Lower half of a sealed 7.3 kg robotic mower, hosed down; 20,000 a year. Millimetres: x from centre, y from rear axle (nose negative), z from ground.

- Lid: flat joint z140, outline (±40,-328), (±106,-268), (±106,104); seal 3x5; 3.5 screws at (±50,-332.5), (±99,-288), (±116,-215/-130/-50/60), (±50,114).
- Wheel drives: faces x±104.6, axis y0 z103, spigot ⌀47; 4.2 screws 31 fore/aft 15 up, 17 fore/aft 30 down.
- Caster: bearings 8x22x7 at y-301, from z97.5 and z124; seal ⌀22 below.
- Deck: bellows cuff ⌀132, top z96, y-135; bracket screws (±26.1,-44/-32), z99; at the lowest setting its lower link rests on the tub at (±7,-58), z107.7.
- Battery 100x70x22, y-249, base z100.5; clamp screws (±55,-274/-224), z125.5.
- Main board z76: screws (±46,32/90).
- Cables up to ⌀4 along the side walls: held at x±91, y-200 and y-65, between z117.5 and z133.
- Charging contacts: nose screws x±29.5, z120; lead hole ⌀14, x-15.
- Service plug ⌀16: (26,81).
- M6 buffers z129: (±92.8,-319.9) facing 48° forward of sideways; (±25,127.4) facing aft.
- Carrying hook: plate y133-150, top z108, rises 5, lifts 72 N.

So many seats must keep their places to one another that a single injection moulding is the natural answer. PP-GF30 is stiff and does not mind water. The wall is 3.5 mm.

The floor follows its load: z 96 under the battery, 86 round the deck, and 56 at the tail, where the main board sits low. The rim stands 6.8 mm outside the outline and holds a groove 4 mm deep, so the flat lid squeezes the 5 mm seal by 1 mm. The lid's screws stand outside the groove and cannot leak inward.

Each drive's screw bosses stand 9 mm out from the face, and their holes end blind in the wall. The caster's bearing seats are 0.09 mm under the bearing's 22 mm, for a light press, in a ⌀28 tower. The buffers sit on ribbed outriggers. The rear ones end in toes that reach back to y 145, which puts 12 mm of them over the hook.

The part in CadQuery (millimetres):

```python
"""Tub."""

import math
import cadquery as cq

WALL = 3
DRAFT = 1.5
LEAST_DRAFT = 0.6
RIB_COVE = 1
UP = (0, 0, 1)
PILOT, CLEAR = {2.9: 2.2, 3.5: 2.65, 4.2: 3.15}, {2.9: 3.2, 3.5: 3.9, 4.2: 4.6, 3: 3.4, 4: 4.5}  # holes for screws of that size
WHEEL_R = 103
PLAN, PLAN_R = [(-40, -328), (40, -328), (106, -268), (106, 104), (-106, 104), (-106, -268)], 16
TUB_WALL = 3.5
TUB_DRAFT = 1
JOINT_Z = 140
NOSE_FLOOR, DECK_FLOOR, REAR_FLOOR = 96, 86, 56
FLOOR = [(-350, NOSE_FLOOR), (-212, NOSE_FLOOR), (-208, DECK_FLOOR), (-26, DECK_FLOOR), (-24, REAR_FLOOR), (130, REAR_FLOOR)]
GROOVE = (0, 4.6, 4)
GROOVE_COVE = 0.7
RIM_OUT = 6.8
RIM_DEPTH = 6.5
EAR_D = 8.2
EAR_OUT = 10
LID_EARS = [(50, -332.5, -66), (99, -288, -47.7), (116, -215, 0), (116, -130, 0), (116, -50, 0), (116, 60, 0), (50, 114, 90)]  # x, y and the way that each points
LID_SCREWS = [(side * x, y) for x, y, _ in LID_EARS for side in (1, -1)]
USB_AT = (26, 81)
USB_HOLE = 16
CORNER_GUARD, GUARD_FOOT = (82, 100, 92, 119), 66  # hollow blocks at the tub's tail, behind the wheels
LOOM_X = 91
LOOM_FORKS = (-200, -65)
FORK_SLOT = (4.2, 117.5, 133)
MOUNT_X = 104.6
MOUNT_R = 29
MOUNT_BOSS = (8.2, 9)
MOUNT_SCREWS = [(31, 15), (-31, 15), (-17, -30), (17, -30)]
SPIGOT_D = 47
SEAT_GRIP = 0.09  # how much smaller a bearing's seat is than its ring
BUFFER_STUD = (6, 15)
BUFFER_Z = 129
OUTRIGGERS = [(92.8, -319.9, -47.7, 29.5), (25, 127.4, 90, 23.4)]  # x and y of the seat, the way that it faces, and its reach from the plan
OUTRIGGER_W, OUTRIGGER_T, OUTRIGGER_FOOT = 25, 2.6, 113
TOE = [(0, JOINT_Z), (3, 126), (17.5, 118), (17.4, OUTRIGGER_FOOT)]  # from the seat backward, and height
PACK = (100, 70, 22)
PACK_Y = -249
PACK_Z = NOSE_FLOOR + TUB_WALL + 1
PACK_PLAY = 0.7
PAD_T = 3
CLAMP_Z, CLAMP_SCREWS = PACK_Z + PACK[2] + PAD_T, [(x, PACK_Y + y) for x in (-55, 55) for y in (-25, 25)]
MAIN_BOARD_Z = 76
MAIN_SCREWS = [(x, y) for x in (-46, 46) for y in (32, 90)]
MAIN_RESTS = [(-78, 80), (-76, 42)]  # posts under the plugs at the board's end
CASTER_Y = -301
CASTER_BEARING, CASTER_BEARINGS_Z, TOWER, TOWER_D = (8, 22, 7), (97.5, 124), (90, 131), 28  # bearing 608
PIN_GRIP = 34.2
HOLDER_Z = 120
HOLDER_SCREW_X = 29.5
GROMMET_X, GROMMET_HOLE = -15, 14  # beside the caster's tower, and wide enough for the charging lead's plug
LINK_Y = 36
LINK_LENGTH = 64
LINK_HALF = 5.4
PIVOT_Y = -38
MID_HEIGHT, CUT_HEIGHT = 40, 20  # the links are level at the first; the deck stands at its lowest setting, on the rest under its lower link
LINK_DROP = math.asin((MID_HEIGHT - CUT_HEIGHT) / LINK_LENGTH)
DECK_Y, LINK_REST_Y = PIVOT_Y - LINK_LENGTH * math.cos(LINK_DROP) - LINK_Y, -58
COLLAR_R = 66
COLLAR_T = 2.6
COLLAR_TOP = 96
LINK_PINS_Z = (80, 104)
BRACKET_Z = 99
BRACKET_SCREWS = [(side * (PIN_GRIP / 2 + 9), PIVOT_Y + y) for side in (1, -1) for y in (-6, 6)]


def cone(height, angle=DRAFT):
    """How much a drafted face leans over that height."""
    return height * math.tan(math.radians(angle))


def rod(at, way, d, length):
    return cq.Solid.makeCylinder(d / 2, length, cq.Vector(*at), cq.Vector(*way))


def peg(x, y, root, tip, d, angle=1.0):
    """An upright boss or core pin from height root to height tip, d across at its tip."""
    length = abs(tip - root)
    return cq.Solid.makeCone(d / 2 + cone(length, angle), d / 2, length, cq.Vector(x, y, root), cq.Vector(0, 0, math.copysign(1, tip - root)))


def pilot(x, y, mouth, floor, screw):
    """The cored hole for a thread-forming screw."""
    return peg(x, y, mouth, floor, PILOT[screw] - cone(abs(floor - mouth), LEAST_DRAFT), LEAST_DRAFT)


def turned(profile):
    """An outline of radii and heights, turned about z."""
    return cq.Workplane("XZ").polyline(profile).close().revolve(360, (0, 0, 0), (0, 1, 0)).val()


def inset(points, by):
    """A closed anticlockwise outline, moved in."""
    ring, moved = [cq.Vector(x, y, 0) for x, y in points], []
    for k, p in enumerate(ring):
        a, b = (p - ring[k - 1]).normalized(), (ring[(k + 1) % len(ring)] - p).normalized()
        mitre = by / (1 + a.dot(b))
        moved.append((p.x - (a.y + b.y) * mitre, p.y + (a.x + b.x) * mitre))
    return moved


def outline(points, radius, out, z):
    wire = cq.Wire.makePolygon([cq.Vector(x, y, z) for x, y in inset(points, -out)], close=True)
    if not radius:
        return wire
    face = cq.Face.makeFromWires(wire)
    return face.fillet2D(radius + out, face.Vertices()).outerWire()


def slab(points, radius, *levels):
    """A drafted prism on an anticlockwise outline with round corners. Each level is a height and how far the outline stands out there."""
    return cq.Solid.makeLoft([outline(points, radius, out, z) for z, out in levels], True)


def oblong(x0, x1, y0, y1):
    return [(x0, y0), (x1, y0), (x1, y1), (x0, y1)]


def rib(start, end, root, tip, thickness, angle=0.6):
    """An upright rib between two points of the plan, that thick at its tip."""
    a, b = cq.Vector(*start), cq.Vector(*end)
    side = cq.Vector((a - b).y, (b - a).x, 0).normalized() * (thickness / 2)
    return slab([(p.x, p.y) for p in (a - side, b - side, b + side, a + side)], 0, (root, cone(abs(tip - root), angle)), (tip, 0))


def creases(body):
    """Each edge between two faces, and the angle by which the surface turns there: it is negative in an inside corner."""
    solid, sides = body.val(), {}
    for face in solid.Faces():
        for edge in face.Edges():
            middle = edge.positionAt(0.5)
            sides.setdefault(middle.toTuple(), []).append((edge, face.normalAt(middle)))
    turns = []
    for middle, meeting in sides.items():
        if len(meeting) == 2:
            (edge, a), (_, b) = meeting
            # Just behind one face there is material in front of the other only in an inside corner
            inward = solid.isInside(cq.Vector(*middle) + (a - b) * 0.02)
            turns.append((edge, math.degrees(a.getAngle(b)) * (-1 if inward else 1)))
    return turns


def inside_corners(body, least=30):
    return [edge for edge, turn in creases(body) if turn < -least]


def pair(shape):
    return [shape, shape.mirror("YZ")]


def tub_out(z):
    """How far the tub's wall stands out from the plan at that height."""
    return -cone(JOINT_Z - z, TUB_DRAFT)


def tub_body(wall, top=JOINT_Z):
    side = inset(FLOOR + [(FLOOR[-1][0], 200), (FLOOR[0][0], 200)], wall)
    floors = cq.Workplane("YZ", origin=(-130, 0, 0)).polyline(side).close().extrude(260)
    return floors.intersect(slab(PLAN, PLAN_R, *((z, tub_out(z) - wall) for z in (REAR_FLOOR - 2, top))))


def tub_room():
    room = tub_body(TUB_WALL, JOINT_Z + 1)
    return room.edges().filter(lambda edge: edge.BoundingBox().zmax < NOSE_FLOOR + 2 * TUB_WALL).fillet(TUB_WALL / 2)


def rooted(floor, features):
    """Ribs and bosses on a patch of the tub's floor, with a radius at their roots."""
    box = cq.Compound.makeCompound(features).BoundingBox()
    patch = slab(oblong(box.xmin - 2, box.xmax + 2, box.ymin - 2, box.ymax + 2), 0, (floor - 1.5, 0), (floor, 0))
    body = cq.Workplane(obj=patch.fuse(*features))
    return body.newObject(inside_corners(body)).fillet(RIB_COVE).intersect(tub_body(TUB_WALL - 0.5))


def mount_place(side):
    """The face of the tub that takes a motor housing; z points outward."""
    return cq.Location(cq.Plane(origin=(side * MOUNT_X, 0, WHEEL_R), xDir=(0, side, 0), normal=(side, 0, 0)))


def mount_holes(side):
    """The spot face and the holes for a motor housing."""
    face = turned([(0, -TUB_WALL - 1), (SPIGOT_D / 2 + 0.15, -TUB_WALL - 1), (SPIGOT_D / 2 + 0.25, 0), (MOUNT_R + 0.3, 0), (MOUNT_R + 0.5, 3), (0, 3)])
    return [hole.moved(mount_place(side)) for hole in (face, *(pilot(x, y, MOUNT_BOSS[1], -1.5, 4.2) for x, y in MOUNT_SCREWS))]


def nose_holes(length):
    y = PLAN[0][1] + TUB_WALL + 1.5
    return [rod((x, y, HOLDER_Z), (0, -1, 0), d, length) for x, d in ((-HOLDER_SCREW_X, CLEAR[3.5]), (GROMMET_X, GROMMET_HOLE), (HOLDER_SCREW_X, CLEAR[3.5]))]


def fin(points, thickness, root, angle=LEAST_DRAFT):
    """An upright rib on an outline of x and z, that thick at the height of its root and thinner away from it."""
    half = lambda z: thickness / 2 - cone(abs(z - root), angle)
    return cq.Solid.makeLoft([cq.Wire.makePolygon([cq.Vector(x, way * half(z), z) for x, z in points], close=True) for way in (-1, 1)], True)


def place_at(x, y, angle):
    return cq.Location(cq.Vector(x, y, 0), cq.Vector(0, 0, 1), angle)


def both_sides(x, y, angle):
    """A place on the left and its twin on the right; their x axes point that way."""
    return [place_at(x, y, angle), place_at(-x, y, 180 - angle)]


def buffer_slot(beyond):
    """The buffer's stud drops into it."""
    half = BUFFER_STUD[0] / 2 + 0.2
    return slab(oblong(-TUB_WALL - beyond, beyond, -half, half), 0, (BUFFER_Z - half, 0), (JOINT_Z, 0.12))


def outrigger(reach, toes):
    """Two ribs from the tub's wall, and a seat for a buffer across their ends at x = 0."""
    lean = lambda z: cone(z - BUFFER_Z, 0.5)
    wall = lambda z: tub_out(z) - reach - 1
    end = TOE if toes else [(-1, JOINT_Z), (-1, OUTRIGGER_FOOT)]
    side = fin([(RIM_OUT - reach - 1, JOINT_Z), *end, (-1.5, OUTRIGGER_FOOT), (wall(NOSE_FLOOR), NOSE_FLOOR + 1), (wall(JOINT_Z), JOINT_Z - RIM_DEPTH + 1), (RIM_OUT - reach - 1, JOINT_Z - RIM_DEPTH + 1)],
               OUTRIGGER_T, JOINT_Z)
    half = (OUTRIGGER_W + OUTRIGGER_T) / 2 + 0.5
    seat = slab(oblong(-TUB_WALL, 0, -half, half), 0, *((z, lean(z)) for z in (OUTRIGGER_FOOT + 2, JOINT_Z)))
    return seat.cut(buffer_slot(1)).fuse(*(side.moved(place_at(0, way * OUTRIGGER_W / 2, 0)) for way in (1, -1)))


def link_rest():
    """The lower link lies on it at the lowest setting, so that the deck stays in place without the lid."""
    under = lambda y: MID_HEIGHT + LINK_PINS_Z[0] + (y - PIVOT_Y) * math.tan(LINK_DROP) - (LINK_HALF + 0.05) / math.cos(LINK_DROP)
    y0, y1, root = LINK_REST_Y - 3, LINK_REST_Y + 3, DECK_FLOOR + TUB_WALL - 1
    return pair(fin([(y0 - 1, root), (y1 + 8, root), (y1, under(y1)), (y0, under(y0))], 2.6, root).moved(place_at(7, 0, 90)))


def group(shapes):
    """Several solids on one stack, to join or to cut with at once."""
    return cq.Workplane("XY").add(list(shapes))


nose, floor, rear = (z + TUB_WALL for z in (NOSE_FLOOR, DECK_FLOOR, REAR_FLOOR))
wall_x, collar = PLAN[2][0] - TUB_WALL, COLLAR_R - COLLAR_T
tub = tub_body(0).union(peg(0, CASTER_Y, NOSE_FLOOR + 1, TOWER[0], TOWER_D, 0.8))
tub = tub.newObject(inside_corners(tub)).fillet(TUB_WALL / 2)
tub = tub.union(slab(PLAN, PLAN_R, (JOINT_Z - RIM_DEPTH - 0.3, -1), (JOINT_Z - RIM_DEPTH, RIM_OUT - 0.15), (JOINT_Z, RIM_OUT)))
tub = tub.newObject(inside_corners(tub)).fillet(RIB_COVE)
tub = tub.union(group(outrigger(reach, y > 0).moved(place) for x, y, angle, reach in OUTRIGGERS for place in both_sides(x, y, angle)))
tub = tub.newObject([edge for edge in inside_corners(tub) if edge.Length() > JOINT_Z - OUTRIGGER_FOOT]).fillet(0.9 * RIB_COVE)

# Bosses for the lid's screws, each with a lug to the rim and a web to the wall
ear = peg(0, 0, JOINT_Z, JOINT_Z - 13, EAR_D).fuse(
    rib((-EAR_OUT + GROOVE[1], 0), (0, 0), JOINT_Z, JOINT_Z - RIM_DEPTH + 0.5, EAR_D - 0.2),
    fin([(-EAR_OUT - 2, JOINT_Z - 1), (-2, JOINT_Z - 1), (-2, JOINT_Z - 12.5), (-EAR_OUT - 2, JOINT_Z - 26)], OUTRIGGER_T, JOINT_Z),
).clean()
tub = tub.union(group(ear.moved(place) for at in LID_EARS for place in both_sides(*at)))
tub = tub.union(group(peg(x, y, -1, MOUNT_BOSS[1], MOUNT_BOSS[0]).moved(mount_place(side)) for side in (1, -1) for x, y in MOUNT_SCREWS))
guard = slab(oblong(*CORNER_GUARD), 4, (JOINT_Z, 0), (GUARD_FOOT, -0.8)).cut(
    slab(oblong(*CORNER_GUARD), 4, (JOINT_Z - WALL, -WALL - 0.6), (GUARD_FOOT, -WALL + 0.2)))
tub = tub.union(group(pair(guard))).cut(tub_room())
outer, inner = (slab(PLAN, PLAN_R, (JOINT_Z - GROOVE[2], out - lean), (JOINT_Z + 1, out)) for out, lean in ((GROOVE[1], 0.1), (GROOVE[0], -0.1)))
groove = cq.Workplane(obj=outer).cut(inner).edges("<Z").fillet(GROOVE_COVE)
tub = tub.cut(groove).cut(group(pilot(x, y, JOINT_Z, JOINT_Z - 11, 3.5) for x, y in LID_SCREWS))

# Ribs across and along the floors, forks that hold the looms, the collar for the deck's bellows, the caster's tower, and bosses
on_nose = [peg(0, CASTER_Y, nose - 1, TOWER[1], TOWER_D, 0.8), *(peg(x, y, nose - 1, CLAMP_Z, 8) for x, y in CLAMP_SCREWS)]
on_floor = [peg(0, DECK_Y, floor - 1, COLLAR_TOP, 2 * COLLAR_R), *(peg(x, y, floor - 1, BRACKET_Z, 7.4) for x, y in BRACKET_SCREWS)]
on_rear = [peg(x, y, rear - 1, MAIN_BOARD_Z, 6.2) for x, y in MAIN_SCREWS] + [peg(x, y, rear - 1, MAIN_BOARD_Z, 3) for x, y in MAIN_RESTS]
slot, low, high = FORK_SLOT
for side in (1, -1):
    on_nose += [rib((side * (TOWER_D / 2 - 2), CASTER_Y + y / 2), (side * x, CASTER_Y + y), nose - 1, nose + 10, 2) for x, y in ((59, -6), (77.5, 11))]
    on_floor += [rib((side * x, DECK_Y + y), (side * (wall_x + 0.3), DECK_Y + y), floor - 1, floor + 12, 2) for x, y in ((48, -54), (73, 0), (48, 54))]
    on_floor += [rib((side * (LOOM_X - 9), y), (side * (wall_x + 0.3), y), floor - 1, high, 2) for y in LOOM_FORKS]
    on_floor.append(rib((side * 76, FLOOR[2][0]), (side * 76, -28), floor - 1, floor + 8, 2))
    on_rear.append(rib((side * 76, 61), (side * (wall_x + 0.3), 61), rear - 1, MAIN_BOARD_Z - 4, 2))
    on_rear.append(rib((side * MAIN_SCREWS[0][0], -22), (side * MAIN_SCREWS[0][0], MAIN_SCREWS[1][1] - 2), rear - 1, rear + 10, 2))
tub = tub.union(group(link_rest()).add(rooted(nose, on_nose)).add(rooted(floor, on_floor)).add(rooted(rear, on_rear)))
tub = tub.cut(group(notch for y in LOOM_FORKS for notch in pair(slab(oblong(LOOM_X - slot / 2, LOOM_X + slot / 2, y - 3, y + 3), 0, (low, 0), (high + 1, 0.18)))))
tub = tub.cut(peg(0, DECK_Y, DECK_FLOOR - 1, COLLAR_TOP + 1, 2 * collar))
tub = tub.cut(group(pilot(x, y, BRACKET_Z, floor - 0.5, 3.5) for x, y in BRACKET_SCREWS))

# The tower's seats for the caster's seal and bearings
bore, width = CASTER_BEARING[1] - SEAT_GRIP, CASTER_BEARING[2]
tub = tub.cut(peg(0, CASTER_Y, TOWER[0], CASTER_BEARINGS_Z[0], bore, LEAST_DRAFT))
tub = tub.cut(group([*(rod((0, CASTER_Y, z), UP, bore, width) for z in CASTER_BEARINGS_Z),
                     peg(0, CASTER_Y, TOWER[0], CASTER_BEARINGS_Z[1] + 1, bore - 2.4, 0.6)]))

# The pack lies on two rails, between their bevelled ends and the clamp's bosses
end = PACK[1] / 2 + PACK_PLAY
half = [(end + 5, nose - 1), (end + 4, PACK_Z + 14), (end + 2, PACK_Z + 14), (end + 0.2, PACK_Z + 10), (end, PACK_Z)]
tub = tub.union(group(pair(fin(half + [(-y, z) for y, z in half[::-1]], 2.6, nose - 1).moved(place_at(30, PACK_Y, 90)))))
tub = tub.cut(group([pilot(x, y, CLAMP_Z, nose + 1, 4.2) for x, y in CLAMP_SCREWS] + [pilot(x, y, MAIN_BOARD_Z, rear, 2.9) for x, y in MAIN_SCREWS]))
tub = tub.cut(group([*mount_holes(1), *mount_holes(-1), *nose_holes(7), rod((*USB_AT, REAR_FLOOR), UP, USB_HOLE, TUB_WALL)]))

result = tub
```
